One part closes the top of a quadcopter's arm joint and carries its electronics and tail. Datum: aircraft centre, x left, y aft, in mm.

- Four 5 mm arms lie beneath. M3 screws from above at (±31, -39) and (±35.5, 28) clamp them.
- M3 screws from below at (±22.5, -28.5) and (±22.5, 16.5) must hold here before the circuit boards go onto them.
- Posts with M3 ends stand at (±20, -46.5), (±24, 29) and (±23.5, 86).
- Spare board pattern: (±15.25, -21.25) and (±15.25, 9.25).
- Video transmitter, M3 from below: (±15.25, 54.75) and (±15.25, 85.25).
- A capacitor, 12.5 mm across, lies along y at x = -14, from y = 23 to 43, and is to be tied down.
- Tail holder: M3 from above at (±9.5, 101). It brings in 50 N fore or aft, 25.5 mm above this part.
- Antennas nearby: this part must not conduct. Dry use, 500 a year.

Everything mounts on one level, so a single routed sheet does it: phenolic laminate, 2.5 mm thick, which does not conduct.

The outline spreads to about 40 mm and 43 mm from the centre line to cover the arm screws, and ends in a tail at y = 108. The hardest load is the holder's. A 50 N pull at 25.5 mm is 1,275 N·mm, and the plate has 21.8 mm of width left between and beside the holes there, so it sees 56 MPa. That is over half the laminate's strength, so it needs a pull test.

Holes of 4.2 mm take press nuts at the four board screws and the two holder screws. The board screws can then clamp the arms before any board is fitted. All other M3 holes are 3.2 mm clearance.

Two 5 x 2 mm slots beside the capacitor, at y = 38, pass a cable tie. Two centre windows open the sheet between the screw groups.

The model, in CadQuery:

```python
"""Mid plate."""

import cadquery as cq

SIDES = (1, -1)  # left, right
M3_CLEAR = 3.2
PRESS_NUT_HOLE = 4.2
MID_T = 2.5
STACK_Y, STACK_PITCH = -6, 45
STANDARD_PITCH = 30.5  # the usual M3 square of flight electronics
FRONT, REAR = -1, 1
STACK = {end: (STACK_PITCH / 2, STACK_Y + end * STACK_PITCH / 2) for end in (FRONT, REAR)}
SPARE = {end: (STANDARD_PITCH / 2, STACK_Y + end * STANDARD_PITCH / 2) for end in (FRONT, REAR)}  # for a standard stack
ARM_SCREW = {FRONT: (31, -39), REAR: (35.5, 28)}
POST = {FRONT: (20, -46.5), REAR: (24, 29)}
TAIL_POST = (23.5, 86)
WAIST = [(37.5, -47, 5), (40, -34, 4), (28.5, -19, 10), (28.5, 6, 10), (44, 25, 4), (37, 37, 4)]
MID_EDGE = [(24, -51.5, 6), *WAIST, (28, 54, 6), (22.5, 62, 10), (22.5, 76, 8), (28, 83, 4), (27, 91, 4), (16, 95, 5), (14, 108, 4)]
MID_CENTRE_WINDOWS = [[(7, -45, 3), (7, -34, 3)], [(4.5, 57, 3), (4.5, 79, 3)]]
CAP_D = 12.5
CAP_X = -14
CAP_Y = 23
CAP_TIE_Y = CAP_Y + 15
TIE_W = 2.5
TIE_T = 1
CAP_TIE_SLOTS = [(CAP_X + s * (CAP_D + TIE_T) / 2, CAP_TIE_Y) for s in SIDES]
VTX_Y = 70
HOLDER_SCREW = (9.5, 101)


def rounded(rows):
    """A face through rows of (x, y, corner radius)."""
    outline = cq.Wire.makePolygon([cq.Vector(x, y, 0) for x, y, _ in rows], close=True)
    face = cq.Face.makeFromWires(outline)
    for x, y, radius in rows:
        point = cq.Vector(x, y, 0)
        corner = min(face.Vertices(), key=lambda v: (v.Center() - point).Length)
        face = face.fillet2D(radius, [corner])
    return face


def other_side(rows):
    return [(-x, *rest) for x, *rest in rows]


def whole(half):
    """The outline that is symmetric about x = 0, from its left half."""
    return half + other_side([row for row in half if row[0]])[::-1]


def pairs(*points):
    return [(side * x, y) for x, y in points for side in SIDES]


SANDWICH_HOLES = pairs(*POST.values(), *SPARE.values())
VTX_SCREWS = pairs(*[(STANDARD_PITCH / 2, VTX_Y + end * STANDARD_PITCH / 2) for end in (FRONT, REAR)])

plate = cq.Workplane("XY").add(rounded(whole(MID_EDGE)).outerWire()).toPending().extrude(MID_T)
for window in MID_CENTRE_WINDOWS:
    plate = plate.cut(cq.Workplane("XY").add(rounded(whole(window)).outerWire()).toPending().extrude(MID_T))

result = (
    plate.faces(">Z")
    .workplane(origin=(0, 0, MID_T))
    .pushPoints(CAP_TIE_SLOTS)
    .slot2D(TIE_W + 2.5, TIE_T + 1, 90)
    .cutThruAll()
    .pushPoints([*SANDWICH_HOLES, *VTX_SCREWS, *pairs(*ARM_SCREW.values(), TAIL_POST)])
    .hole(M3_CLEAR)
    .pushPoints(pairs(*STACK.values(), HOLDER_SCREW))
    .hole(PRESS_NUT_HOLE)
)
```
